Flat cable bands and an air hose follow the table of a wafer stage in a rolling loop behind its base, and a tray must carry the loop's lower run and hold its fixed end. From the base's far left corner at bench level (x along the base, y back, z up), the base has M4 threads in its far face at x 60, 175 and 290, z 19; the loop, about 45 mm in radius, needs a floor at z 4 from x 180 to its clamp, which is 67 mm long and takes M3 screws at x 320, y 10 and 70. An earth lead ends under an M4 screw at x 342, y 73. There is 150 mm of depth behind the base, the clean room wants no coating that rubs off, and 20 a year are made.

Bands that roll on a floor all day would wear a paint, so I use bare stainless steel 304, passivated, which also gives the earth lead clean metal. Laser cutting and two bends make it without tooling.

The floor's top is only 4 mm above the bench, which leaves no room for nuts below. The sheet is therefore 3.04 mm thick and carries the threads itself: about six turns of M3 for the clamp and four of M4 for the earth screw. Its underside stays 1 mm off the bench.

The tray is a channel 350 mm long and 99 mm wide. Its walls, 28 mm high at the base and 24 mm at the back, keep the bands from wandering off.

The three fixing holes are 18 mm above the underside, so all of them are clear of the bend, which ends 6 mm from the corner. The nearest clamp hole is 10 mm from the base, and its 2.5 mm tapping hole starts only 2.7 mm past the bend, less than the sheet's thickness. Cut in the flat it would be pulled out of round, so it is drilled and tapped from below after bending.

The part in build123d (millimetres):

```python
"""X tray, from the lower left corner of its wall at the base, which is 1 mm above the brief's datum.

X_TRAY, CLAMPS and EARTHS are places from the base's near left corner at bench level.
"""

from build123d import *

UP = (0, 0, 1)
DOWN = (0, 0, -1)
LEFT = (-1, 0, 0)
NEAR = (0, -1, 0)
FAR = (0, 1, 0)
UNDER = (Align.CENTER, Align.CENTER, Align.MAX)
CUT, BOTH = Mode.SUBTRACT, (-1, 1)


def spots(out, points):
    """Mouths of holes, their z axes pointing out of the piece."""
    return [Plane(point, z_dir=out).location for point in points]


def sunk(place, mouths, depth=0):
    """The mouths of a placed piece, followed so deep into their holes."""
    return [place * mouth * Pos(0, 0, -depth) for mouth in mouths]


def seen(place, mouths):
    """The mouths of another piece, from the origin of the piece at this place."""
    return [place.inverse() * mouth for mouth in mouths]


def facing(point, out, along):
    return Plane(point, x_dir=along, z_dir=out).location


METRIC = {3: (0.5, 3.4, 6.2, 5.5, 2.5), 4: (0.7, 4.5, 8.2, 7, 3), 5: (0.8, 5.5, 10, 8.5, 4),
          6: (1, 6.6, 11, 10, 5), 8: (1.25, 9, 14, 13, 6)}
SHEET = 3.04
BED_W = 215
TABLE_W = 200
TABLE_Y = 93
BEAM_X = 490
BEAM_Z = 168
BEAM_T = 70
BEAM_BACK = BEAM_X + BEAM_T
PLATE_H = 137
ARM_T = 10
ARM_Z = BEAM_Z + PLATE_H - ARM_T
X_TRAY_L = 350
X_TRAY_W = 99
X_TRAY_H = 28
X_TRAY_LIP = 24
Y_TRAY_L = 190
X_TRAY, Y_TRAY = Pos(0, BED_W, 1), Pos(BEAM_BACK, Y_TRAY_L, 178) * Rot(0, 0, -90)
X_TRAY_HOLES = spots(FAR, [(x, SHEET, 18) for x in (60, 175, 290)])
CLAMP_T = 9
EARTH_LANE = -20.5
CLAMP_HOLES = spots(UP, [(0, s * 30, CLAMP_T) for s in BOTH])
X_LOOP_Y, Y_LOOP_X, X_HANGER_H, Y_HANGER_H = 255, 609, 8, 18
HOOD = Pos(205, TABLE_Y + TABLE_W / 2, 111.5)
X_HANGER = Pos(229, X_LOOP_Y, HOOD.position.Z - SHEET - X_HANGER_H)
Y_HANGER = Pos(Y_LOOP_X, 89, ARM_Z - Y_HANGER_H)
CLAMPS = [facing(X_HANGER.position, DOWN, LEFT), Pos(320, X_LOOP_Y, X_TRAY.position.Z + SHEET),
          facing(Y_HANGER.position, DOWN, NEAR), facing((Y_LOOP_X, 150, Y_TRAY.position.Z + SHEET), UP, FAR)]
EARTHS = [clamp * Pos(x, y, 0) for clamp, (x, y) in zip(CLAMPS, 2 * [(-25, EARTH_LANE), (22, 33)])]


def block(x, y, z, mode=Mode.ADD):
    """A box between pairs of coordinates; a single size is centred."""
    (x0, x1), (y0, y1), (z0, z1) = [v if isinstance(v, tuple) else (-v / 2, v / 2) for v in (x, y, z)]
    with Locations((x0, y0, z0)):
        Box(x1 - x0, y1 - y0, z1 - z0, align=Align.MIN, mode=mode)


def holes(mouths, d, depth):
    with Locations(*mouths):
        Cylinder(d / 2, depth, align=UNDER, mode=CUT)


def screw_holes(mouths, m, depth, head=0):
    """Clearance holes, counterbored so deep for the head."""
    holes(mouths, METRIC[m][1], depth)
    if head:
        holes(mouths, METRIC[m][2], head)


def channel(length, width, height, t):
    """Sheet folded to a U along x, with an inner radius of one thickness."""
    with BuildPart() as folded:
        with BuildSketch(Plane.YZ):
            with Locations((width / 2, height)):
                RectangleRounded(width, 2 * height, 2 * t)
                RectangleRounded(width - 2 * t, 2 * (height - t), t, mode=CUT)
        extrude(amount=length)
        split(bisect_by=Plane.XY.offset(height), keep=Keep.BOTTOM)
    return folded.part


with BuildPart() as tray:
    add(channel(X_TRAY_L, X_TRAY_W, X_TRAY_H, SHEET))
    block((0, X_TRAY_L), (X_TRAY_W / 2, X_TRAY_W), (X_TRAY_LIP, X_TRAY_H), CUT)
    screw_holes(X_TRAY_HOLES, 4, SHEET)
    holes(seen(X_TRAY, sunk(CLAMPS[1], CLAMP_HOLES, CLAMP_T)), 3, SHEET)
    holes(seen(X_TRAY, EARTHS[1:2]), 4, SHEET)

result = tray.part
```
